- Foothold on the outside of a submersible, for people boarding from a boat.
- Six a year, on near-vertical 5 mm walls of 5052 aluminium. Each wall has a 10 mm backing pad behind it, 380 mm along by 80 high.
- Datum: the wall's outer face at the middle of the pad.
- Load: 1,000 N downward, anywhere on the straight tread.
- A wet sea boot must fit: at least 90 mm deep and 160 wide.
- Must not project more than 150 mm, or catch ropes on sharp ends.
- Salt water, spray and sun.

A bar bent into a U gives a tread and two legs in one piece, with no free ends for a rope to catch. I bend it from 24 mm 5052-H32 rod, which welds to a wall of the same alloy without a galvanic couple.

The legs stand 300 mm apart, well inside the pad, and the tread's centre is 120 mm out. That leaves 108 mm behind the bar for a boot. The bends have a 60 mm radius, 2.5 diameters, and leave 180 mm of straight tread.

The worst load stands at one end of the straight. That leg takes about 800 N × 120 mm = 96 N m, or 71 MPa in bending at its root, with some twist besides. Welding softens the alloy there to a yield of about 90 MPa, so the weld is the weak place and I wouldn't go thinner.

CAD program (FreeCAD, mm):

```python
"""Step."""

import math

import FreeCAD as App
import Part
from FreeCAD import Vector

STEP_W = 300
STEP_OUT = 120
STEP_D = 24
STEP_BEND = 60


def make_step():
    x, z = STEP_W / 2, STEP_OUT
    flat = x - STEP_BEND
    rise = z - STEP_BEND
    mid = STEP_BEND * math.sin(math.radians(45))
    path = Part.Wire([
        Part.LineSegment(Vector(x, 0, 0), Vector(x, 0, rise)).toShape(),
        Part.Arc(Vector(x, 0, rise), Vector(flat + mid, 0, rise + mid), Vector(flat, 0, z)).toShape(),
        Part.LineSegment(Vector(flat, 0, z), Vector(-flat, 0, z)).toShape(),
        Part.Arc(Vector(-flat, 0, z), Vector(-flat - mid, 0, rise + mid), Vector(-x, 0, rise)).toShape(),
        Part.LineSegment(Vector(-x, 0, rise), Vector(-x, 0, 0)).toShape(),
    ])
    profile = Part.Wire([Part.makeCircle(STEP_D / 2, Vector(x, 0, 0), Vector(0, 0, 1))])
    return path.makePipeShell([profile], True, False)


result = make_step()
Part.show(result)
```
